- Forms the underside of a leg between a raised crossbeam and a track's side frame.
- Datum: ground level at the side frame's inner wall.
- Upper end: the lower edge of a tube 150 mm wide with 6 mm walls, 452 mm up and 215 mm away from the wall. The tube's end is cut 22.6 degrees from upright.
- Lower end: the upright wall, which has a lengthwise seam weld 245 mm up. The leg must land above it.
- Two side plates stand 150 mm apart and are cut to suit this part.
- A 6 mm diaphragm is welded into the tube's end, flush with the slanted cut.
- Tension: about 33 kN at the upper end, with the machine standing loaded.
- Stones strike it from below.
- Make 900 a year.

The leg should be deep where it meets the wall, yet stay off the seam. A slope of 42 degrees lands the plate's lower face 258 mm up, 13 mm above the seam. At 45 degrees it would land at 237 mm, below it.

Flat bar of S355, 150 x 6 mm, already has the width between the side plates and the tube's wall thickness. Only two saw cuts remain. The upper end is cut 19.4 degrees off square to lie on the tube's slanted end. The lower end is cut 42 degrees off square to butt on the upright wall. Along its lower face the plate is 289 mm long.

The section is 900 mm², so 33 kN makes 37 MPa. The same thickness as the tube lets the plate meet the tube's lower wall edge to edge. The force turns 42 degrees there, which pulls the joint away from the tube with about 24 kN. The diaphragm and the side plates hold it.

The part in build123d (millimetres):

```python
"""Leg bottom plate.

The origin is the middle of the upper end's lower edge, not the brief's datum.
x runs down the lower face to the wall, z up through the thickness.
"""

import math
from build123d import *

GAUGE = 1600
BEAM_W = 270
CROSS_W = 150
CROSS_H = 120
KNEE_X, KNEE_UNDER_X, LEG_T = 500, 450, 6
LEG_BOTTOM_ANGLE = 42
MITRE = math.degrees(math.atan2(KNEE_X - KNEE_UNDER_X, CROSS_H))
INNER_WALL_X = (GAUGE - BEAM_W) / 2
LEG_BOTTOM_L = (INNER_WALL_X - KNEE_UNDER_X) / math.cos(math.radians(LEG_BOTTOM_ANGLE))
length = LEG_BOTTOM_L
angle = LEG_BOTTOM_ANGLE
face = Align.MIN

with BuildPart() as plate:
    Box(3 * length, CROSS_W, LEG_T, align=(Align.CENTER, Align.CENTER, face))
    split(bisect_by=Plane.YZ.rotated((0, MITRE - angle, 0)))
    split(bisect_by=Plane((length, 0, 0), z_dir=Vector(-1, 0, 0).rotate(Axis.Y, -angle)))

result = plate.part
```
